- Holds the two ball bearings from which a robot's door shaft hangs; 2,000 a year.
- It stands on a level steel plate, 3 mm thick. On the shaft's axis the plate has a 19 mm hole, and round it three M3 threads on a 38 mm circle.
- Bearings: 22 mm outside, 8 mm bore, 7 mm wide, with a 5 mm spacer between the inner rings. The lower one rests on the plate.
- On top of the upper inner ring lies a 12 mm washer with a screw; both turn with the shaft.
- Load: up to 70 N of belt pull, and 2.5 N m of tilt from it and the arm's weight. The shaft must stay upright and must not drop or lift noticeably.
- A circuit board's edge is 30 mm from the axis on one side.

Tilt decides the form. With centres 12 mm apart, the bearings take 2,500/12 = 210 N each, and the belt adds its 70 N to the lower one. That is little for this size, but only if both sit in line. So one bore holds both, cut in the same chucking as the face that stands on the plate. It is a turned piece in 6061.

The bore is 21.995 mm, a light transition fit, and 19.2 mm deep. The bearings and spacer take up 19 mm, so 0.2 mm of end play remains and the plate never squeezes them. A 2 mm lip closes the top. Its 19 mm opening covers the outer ring's edge and leaves the turning washer free. A small chamfer leads the bearings in from below.

The boss is 28 mm across, which leaves 3 mm of wall. The flange is 48 mm across and 4 mm thick; the screw heads have about 2 mm to the boss and to the rim, and the circuit board stays clear.

CAD program (OpenSCAD, mm):

```openscad
// Shaft housing.

$fn = 96;

PLATE = 3;
CHASSIS_T = 6;
PILLAR_L = 96;
SHORT_PILLAR_L = 66;
POST_L = 213;
CHASSIS_Z = 70;
FLOOR = CHASSIS_Z + CHASSIS_T;
DECK_Z = FLOOR + PILLAR_L;
UPPER_Z = DECK_Z + PLATE + SHORT_PILLAR_L;
MID_Z = UPPER_Z + PLATE + POST_L;
CLEAR = 3.4;
LEAD_IN = 0.5;
LOWER_ARM_Z = 541;
BEARING_D = 22;
BEARING_W = 7;
HOUSING_SEAT = BEARING_D - 0.005;
HOUSING_D = 48;
HOUSING_T = 4;
HOUSING_BOSS = 28;
HOUSING_LIP = 2;
HOUSING_EYE = 19;
HOUSING_PCD = 38;
JOURNAL_Z = LOWER_ARM_Z - MID_Z;
SPACER_L = PILLAR_L - JOURNAL_Z - BEARING_W;
SHAFT_STACK = 2 * BEARING_W + SPACER_L;  // two spaced bearings keep the shaft upright against the arm's weight and the belt's pull
SHAFT_END_PLAY = 0.2;
HOUSING_SCREWS = [0, 120, 240];
eps = 0.01;

depth = SHAFT_STACK + SHAFT_END_PLAY;

// Bearing seat with its lead-in, and the eye through the lip.
module bore() {
    rotate_extrude()
        polygon([
            [0, -eps],
            [HOUSING_SEAT / 2 + LEAD_IN + eps, -eps],
            [HOUSING_SEAT / 2, LEAD_IN],
            [HOUSING_SEAT / 2, depth],
            [HOUSING_EYE / 2, depth],
            [HOUSING_EYE / 2, depth + HOUSING_LIP + eps],
            [0, depth + HOUSING_LIP + eps]
        ]);
}

module housing() {
    difference() {
        union() {
            cylinder(d = HOUSING_D, h = HOUSING_T);
            cylinder(d = HOUSING_BOSS, h = depth + HOUSING_LIP);
        }
        bore();
        for (a = HOUSING_SCREWS)
            rotate([0, 0, a])
                translate([0, -HOUSING_PCD / 2, -eps])
                    cylinder(d = CLEAR, h = HOUSING_T + 2 * eps);
    }
}

housing();
```
